A small battery vehicle has a chassis of plates under a flat deck. This part closes the chassis at the rear and carries the rear edges of two wheel skirts.

Datum: x forward from the skirts' outer rear face, y from the centre line, z from the floor.

- Deck: underside at z 182, rear edge at x 3.
- Two upright webs, 5 thick, at y ±180 to ±185, and a gearbox wall at y 64 to 69. All start at x 8.
- Skirts: 3 mm sheet from x 0 to 3, from y ±192 outward. Each has 5.5 mm holes at y ±225, z 68 and 172.
- Tyres reach back to x 13 between y ±226 and ±276.
- The tyres can push the chassis sideways with 1,600 N in all.
- Skirts come off from outside, with the wheels in place.
- Dry halls; 120 a year.

The wall has to fit between the skirts at x 3 and the webs at x 8, so it is 5 mm plate. I cut it by laser from S235 and weld it to the deck, the webs and the gearbox wall.

It spans y ±247, which gives each skirt 55 mm to lie on, and z 50 to 182. In its own plane it keeps the webs from racking: the push goes up into the deck through the wall's full width, and 1,600 N over 494 × 5 mm is a mean shear of 0.65 MPa.

The tyres stand close in front of the lower holes, so nobody could hold a nut there. The four skirt holes are therefore tapped M5, with six turns of thread in the plate. An M5 × 8 screw through the 3 mm skirt ends flush with the front face, clear of the tyre. The threads are masked when the welded chassis is powder coated.

The model, in build123d:

```python
"""Rear wall."""

from build123d import *

FRONT = (1, 0, 0)
REAR = (-1, 0, 0)
LEFT = (0, 1, 0)
RIGHT = (0, -1, 0)
UP = (0, 0, 1)
SIDES = ((-1, RIGHT), (1, LEFT))
CUT = Mode.SUBTRACT
SHEET_T = 3
WALL_T = 5
DECK_T = 8
HALF_WIDTH = 315
SILL_Z = 50
DECK_Z = 190
UNDER_DECK = DECK_Z - DECK_T
SKIRT_END = 270
SKIRT_IN = 192


def at(point, way=UP, spin=0):
    """A place whose z axis points that way."""
    return Plane(point, x_dir=LEFT if way[0] else FRONT, z_dir=way).location * Rot(0, 0, spin)


SKIRT_SCREWS = [place for s, way in SIDES for z in (68, 172) for place in (at((SKIRT_END - 16, s * HALF_WIDTH, z), way), at((0, s * 225, z), REAR))]


def block(xs, ys, zs, mode=Mode.ADD):
    with Locations((min(xs), min(ys), min(zs))):
        Box(*(abs(b - a) for a, b in (xs, ys, zs)), align=Align.MIN, mode=mode)


def holes(d, places, depth=30):
    """A hole from each place, the way that a screw goes in."""
    with Locations(*places):
        Cylinder(d / 2, depth, align=(Align.CENTER, Align.CENTER, Align.MAX), mode=CUT)


with BuildPart() as wall:
    block((SHEET_T, SHEET_T + WALL_T), (-SKIRT_IN - 55, SKIRT_IN + 55), (SILL_Z, UNDER_DECK))
    holes(5, SKIRT_SCREWS)

result = wall.part
```
